- Front door of a switchgear cabinet, hinged on the left, opening 120 degrees. 600 a year, IP31.
- Datum: the cabinet's middle (x to the right) and the floor.
- The frame's opening is 778 x 1978 mm, centred 1100 mm up. The door's face stands 5 mm before the frame, and its seals press on a face 19 mm behind the door's. From 8 mm behind the frame's front, the edges of its opening slope in at 45 degrees to that face.
- Four hinge pins at heights 250, 800, 1400 and 1950 stand 7 mm from the door's edge and 7 mm behind its face. Each fixed leaf is 36 mm high.
- Two filter grilles at ±153.5, 316 snap into 223 mm square cut-outs. A 144 mm panel meter sits at -160, 1585, with a standard cut-out of 138.
- Breaker handle at 157, 1578: 20 mm spindle, four 3.9 mm screws at ±29, 10 Nm against its end stops.
- Swing handle at x 357: 12 mm shafts at heights 1202 and 1030, a hook of 3.8 x 8 mm at 1053, 3.9 mm screws at 1182, 1159 and 997. Hand force 100 N.

The door is a wall, and also the mounting plate for everything the user touches. I cut it from 2 mm steel with all its openings in one laser program, so handle, lock and meter keep their places to each other, and then fold the edges.

The leaf is 770 x 1962 mm, which leaves 4 mm to the frame's front edge at the sides and 8 mm at head and foot. The flanges reach 10 mm into the frame, where its slope has taken 2.1 mm of that: 1.9 mm are left at the sides and 5.9 mm at head and foot, so the door must hang within 1.9 mm of the middle. Its 15 mm flanges stiffen the edges and end 4 mm before the sealing face, so the seals alone take the closing force.

At each hinge the left flange is cut back to 9 mm over a length of 40 mm. The full flange would strike the fixed leaf as the door swings; the notch clears the leaf by 2 mm above and below.

At the handle's end stops its 10 Nm reaches the sheet through four screws 41 mm from its axis: 10 / 0.041 / 4 = 61 N each, which 2 mm sheet bears easily. The hook's slot is 5.6 x 14.4 mm, longer than the hook, because the hook swings through it as the lever lifts.

CAD program (OpenSCAD, mm):

```openscad
// Door. The origin is the middle of its face, 1100 mm above the floor; x is to the right, y up and z out toward the user.

$fn = 96;

WIDTH = 800;
HEIGHT = 2000;
PLINTH_H = 100;
MID = PLINTH_H + HEIGHT / 2;
PANEL_IN = 15;
PANEL_H = 1962;
DOOR_W = WIDTH - 2 * PANEL_IN;
DOOR_T = 2;
DOOR_FLANGE = 15;
HINGE_NOTCH = 9;
HINGE_Z = [250, 800, 1400, 1950];
LEAF_H = 36;
GRILLE_X = 153.5;
GRILLE_Z = 316;
GRILLE_CUTOUT = 223;
LOCK_X = 357;
LOCK_Z = 1202;
KEY_Y = -172;
HUB_SHANK = 12;
HOOK_Y = -149;
HOOK_SLOT = [5.6, 14.4];
CASE_SCREWS = [[0, -20], [0, -43]];
FOOT_SCREW = [0, -205];
METER_X = -160;
METER_Z = 1585;
METER_CUTOUT = 138;
HANDLE_X = 157;
HANDLE_Z = 1578;
ESCUTCHEON_SCREW = 29;
SPINDLE_D = 20;
SCREW_CLEAR = 4.5;
SIDES = [-1, 1];
eps = 0.01;

function corners(x, y) = [for (i = SIDES, j = SIDES) [i * x, j * y]];

function at(x, z, points = [[0, 0]]) = [for (p = points) [x + p[0], z - MID + p[1]]];

module discs(d, points) {
    for (p = points) translate(p) circle(d = d);
}

module oblongs(w, h, r, points) {
    for (p = points) translate(p)
        if (r > 0)
            offset(r = r) square([w - 2 * r, h - 2 * r], center = true);
        else
            square([w, h], center = true);
}

// Rectangle under y = 0 with its two upper corners rounded.
module arch(w, h, r) {
    hull() {
        for (i = SIDES) translate([i * (w / 2 - r), -r]) circle(r);
        translate([-w / 2, -h]) square([w, h - r]);
    }
}

// Section of a U, w wide outside, with its back on y = 0 and its legs toward -y.
module channel(w, leg, t, r) {
    difference() {
        arch(w, leg, r + t);
        translate([0, -t]) arch(w - 2 * t, leg - t + eps, r);
    }
}

// A sheet with its face on z = 0 and four edges folded toward -z.
module pan(w, h, flange, t, r) {
    rotate([90, 0, 0])
        linear_extrude(h - 2 * (t + r), center = true) channel(w, flange, t, r);
    rotate([90, 0, 90])
        linear_extrude(w - 2 * (t + r), center = true) channel(h, flange, t, r);
}

difference() {
    pan(DOOR_W, PANEL_H, DOOR_FLANGE, DOOR_T, DOOR_T);

    // Hinge notches in the flange
    translate([0, 0, -DOOR_FLANGE - eps])
        linear_extrude(DOOR_FLANGE - HINGE_NOTCH + eps)
            oblongs(4 * DOOR_T, LEAF_H + 4, 0, [for (z = HINGE_Z) [-DOOR_W / 2, z - MID]]);

    // Openings through the face
    translate([0, 0, -DOOR_T - eps])
        linear_extrude(DOOR_T + 2 * eps) {
            oblongs(GRILLE_CUTOUT, GRILLE_CUTOUT, 1,
                    concat(at(-GRILLE_X, GRILLE_Z), at(GRILLE_X, GRILLE_Z)));
            oblongs(METER_CUTOUT, METER_CUTOUT, 0, at(METER_X, METER_Z));
            discs(SPINDLE_D + 1, at(HANDLE_X, HANDLE_Z));
            discs(SCREW_CLEAR,
                  concat(at(HANDLE_X, HANDLE_Z, corners(ESCUTCHEON_SCREW, ESCUTCHEON_SCREW)),
                         at(LOCK_X, LOCK_Z, concat(CASE_SCREWS, [FOOT_SCREW]))));
            discs(HUB_SHANK + 0.5, at(LOCK_X, LOCK_Z, [[0, 0], [0, KEY_Y]]));
            oblongs(HOOK_SLOT[0], HOOK_SLOT[1], 0, at(LOCK_X, LOCK_Z + HOOK_Y));
        }
}
```
